A robot's wrist swings ±120° about y in a fork whose cheeks stand at y ±116. The tool turns about x, toward −x. Datum: where the axes cross; mm.
- Drive plate: face y 80, spigot 150, 12 M8 on 178. It is 200 across out to y 112, and its cup, 138 across, reaches in to y 53.
- Bearing sleeve: face y −112, pilot 58, five M6 on 72.
- Tool gearbox: face x −140, pilot 176, eight M8 on 198. Its gear, 120 across, fills x −125 to −102. An 80 cable tube passes through, with a seal 100 × 10 from x −84.
- Pinion shaft parallel to x at y −78: bearings 47 × 14 from x −34 and x −81, the second with a snap ring. It meets a cross shaft in bevel gears at (0, −78, 0).
- Fork buffers at radius 72, y −99, strike 34 either side of the x axis with up to 32 kN.
- Moment 1,060 N m. Both gear sets run in grease.
- Output: 300 a year.

Three faces, two gear rooms and a cable passage meet in one small body, so I cast it in ductile iron round sand cores. The seats are milled in three set-ups. The gearbox pilot and the pinion's bearing bore both open toward the nose and are cut together, which holds the 78 mm gear centre distance.

The cable room is open to the back, so the cables can follow the swing. Toward the sleeve the body narrows to a neck of 50 mm radius. Round the 58 mm pilot this leaves a 21 mm wall for the M6 threads.

The buffers meet a cast lug, 68 mm wide and 40 mm long. The pinion's 47 mm bore runs through it and leaves 10.5 mm on each side, so 32 kN gives 32,000 / (2 × 10.5 × 40) = 38 MPa of shear. Two screws beside the pinion bore hold the bearing's snap ring. Four M10 × 1 ports, two to each gear room, let grease in and out.

CAD program (CadQuery, mm):

```python
"""Wrist body."""

import math
import cadquery as cq

X, Y, Z = cq.Vector(1, 0, 0), cq.Vector(0, 1, 0), cq.Vector(0, 0, 1)
O = cq.Vector(0, 0, 0)
STOCK = 4
SMALL_FIT = 0.01
PITCH = {3: 0.5, 4: 0.7, 5: 0.8, 6: 1, 8: 1.25, 10: 1.5, 12: 1.75, 16: 2}
J6_STAGE = (1.5, 26, 78)  # module, pinion, wheel
J6_OFFSET = J6_STAGE[0] * (J6_STAGE[1] + J6_STAGE[2]) / 2
LINER_D = 80
J5_STOP_R = 72
J5_LUG = (40, 68, -110)
WRIST_R = 100
WRIST_FACE = 80
WRIST_NECK = -112
WRIST_NECK_R = 50
OUTPUT_CIRCLE = 178
OUTPUT_SPIGOT = 150
NOSE_R = 110
NOSE_FACE = -140
GEAR_FLOOR = -94
J6_PILOT = 176
J6_CASE_CIRCLE = 198
JOURNAL_PILOT = 58
JOURNAL_CIRCLE = 72
JOURNAL_ANGLES = (0, 60, 120, 240, 300)
SHAFT_BEARING = 47
KEEPERS = [(-J6_OFFSET + 16, s * 25.5) for s in (1, -1)]


def cos(degrees):
    return math.cos(math.radians(degrees))


def sin(degrees):
    return math.sin(math.radians(degrees))


def plane(at, up):
    """A plane at a point, with its x along the robot's x where it can be."""
    return cq.Plane(at, Y if abs(up.x) > 0.9 else X, up)


def ring(on, d, angles):
    """Points of a hole circle on a plane: a count, or a list of angles."""
    angles = [360 * (k + 0.5) / angles for k in range(angles)] if isinstance(angles, int) else angles
    return [on.toWorldCoords((d / 2 * cos(a), d / 2 * sin(a), 0)) for a in angles]


def rod(at, way, d, long):
    return cq.Workplane(plane(at, way)).circle(d / 2).extrude(long)


def outline(on, points):
    """A closed outline through (u, v), with a corner rounded where a radius follows."""
    runs = []
    for k, p in enumerate(points):
        here = cq.Vector(p[0], p[1])
        if len(p) == 3:
            before, after = points[k - 1], points[(k + 1) % len(points)]
            a, b = ((cq.Vector(q[0], q[1]) - here).normalized() for q in (before, after))
            half = a.getAngle(b) / 2
            back = p[2] / math.tan(half)
            middle = here + (a + b).normalized() * (p[2] / math.sin(half) - p[2])
            runs.append([(q.x, q.y) for q in (here + a * back, middle, here + b * back)])
        else:
            runs.append([(here.x, here.y)])
    sketch = cq.Workplane(on).moveTo(*runs[0][-1])
    for run in runs[1:] + runs[:1]:
        sketch = sketch.lineTo(*run[0])
        if len(run) == 3:
            sketch = sketch.threePointArc(run[1], run[2])
    return sketch.close()


def turned(points, on):
    """A profile of (radius, height) turned about a plane's z."""
    return outline(cq.Plane(on.origin, on.xDir, -on.yDir), points).revolve(360, (0, 0, 0), (0, 1, 0))


def hole_room(at, way, d, deep, size, thread_deep):
    """A hole with its thread at the major diameter; it starts 0.5 outside the face."""
    point = d / 2 * math.tan(math.radians(31))
    return turned(
        [(0, -0.5), (size / 2, -0.5), (size / 2, thread_deep), (d / 2, thread_deep), (d / 2, deep), (0, deep + point)],
        plane(at, way),
    )


def tapped(points, way, m, deep):
    pitch = PITCH[m]
    return [hole_room(p, way, round(m - pitch + 0.001, 1), deep + 2 * pitch, m, deep) for p in points]


def port(at, way, deep):
    """A grease port M10 x 1, for a DIN 906 taper plug, which seals in the thread."""
    return hole_room(at, way, 9, deep + 2, 10, 11)


ALONG_X = plane(O, X)
NOSE_ON, PINION_AT = plane(X * NOSE_FACE, X), cq.Vector(0, -J6_OFFSET, 0)
# milled faces and recesses: middle of the floor, the way it opens, diameter, height cleared
WRIST_SEATS = [
    (Y * WRIST_FACE, Y, 2 * WRIST_R + 3, 34),
    (Y * (WRIST_FACE - 6), Y, OUTPUT_SPIGOT, 7),
    (Y * WRIST_NECK, -Y, 2 * WRIST_NECK_R + 6, STOCK + 1),
    (Y * -53, -Y, JOURNAL_PILOT, 60),
    (X * NOSE_FACE, -X, 2 * NOSE_R + 6, STOCK + 1),
    (X * (NOSE_FACE + 7), -X, J6_PILOT, 8),
    (X * GEAR_FLOOR, -X, 148, 40),
    (X * (GEAR_FLOOR + 10), -X, LINER_D + 20, 11),
    (PINION_AT + X * (GEAR_FLOOR + 1.2), -X, 53, 50),
    (PINION_AT - X * 12, -X, SHAFT_BEARING - SMALL_FIT, 84),
]
WRIST_PORTS = [
    port(at, Z * -s, deep)
    for s in (1, -1)
    for at, deep in ((cq.Vector(-124, 0, s * NOSE_R), 38), (cq.Vector(0, -88, s * 52.5), 26))
]  # to the spur gears and the mitre gears
WRIST_HOLES = (
    tapped(ring(plane(Y * WRIST_FACE, Y), OUTPUT_CIRCLE, 12), -Y, 8, 17)
    + tapped(ring(NOSE_ON, J6_CASE_CIRCLE, 8), X, 8, 18)
    + tapped(ring(plane(Y * WRIST_NECK, -Y), JOURNAL_CIRCLE, JOURNAL_ANGLES), Y, 6, 16)
    + tapped([cq.Vector(GEAR_FLOOR, y, z) for y, z in KEEPERS], X, 5, 12)
)


def wrist_casting():
    body = turned(
        [(0, WRIST_FACE + STOCK), (WRIST_R, WRIST_FACE + STOCK), (WRIST_R, -42, 24), (WRIST_NECK_R + 4, -72, 14), (WRIST_NECK_R, WRIST_NECK - STOCK), (0, WRIST_NECK - STOCK)],
        plane(O, Y),
    )
    nose = turned(
        [(0, NOSE_FACE - STOCK), (NOSE_R, NOSE_FACE - STOCK), (NOSE_R, -104, 12), (86, -80, 10), (70, -50), (0, -50)],
        ALONG_X,
    )
    lug = (
        cq.Workplane("XZ", origin=(-J5_STOP_R, -56, 0))
        .rect(*J5_LUG[:2])
        .extrude(-56 - J5_LUG[2])
        .edges("|Y")
        .fillet(4)
    )
    # the cable room, open to the back, and the rooms of the gears
    cable_room = outline(
        plane(Y * 54, -Y),
        [(-70, 52, 10), (-30, 82, 30), (30, 82), (60, 130), (150, 130), (150, -130), (60, -130), (30, -82), (-30, -82, 30), (-70, -52, 10)],
    ).extrude(54 + 41)
    gear_room = turned(
        [(0, -160), (70, -160), (70, GEAR_FLOOR - STOCK), (LINER_D / 2 + 2, GEAR_FLOOR - STOCK), (LINER_D / 2 + 2, -60), (0, -60)],
        ALONG_X,
    )
    return (
        body.union(nose)
        .union(rod(PINION_AT + X * -112, X, 63, 100))
        .union(lug)
        .cut(cable_room)
        .cut(rod(Y * 40, Y, OUTPUT_SPIGOT - 2 * STOCK, 60))
        .cut(gear_room)
        .cut(rod(Y * -56, -Y, JOURNAL_PILOT - 2 * STOCK, 80))
        .cut(rod(PINION_AT - X * 160, X, SHAFT_BEARING - 2 * STOCK, 150))
    )


def make_wrist_body():
    wrist = wrist_casting()
    for seat in WRIST_SEATS:
        wrist = wrist.cut(rod(*seat))
    for hole in WRIST_HOLES + WRIST_PORTS:
        wrist = wrist.cut(hole)
    return wrist


result = make_wrist_body()
```
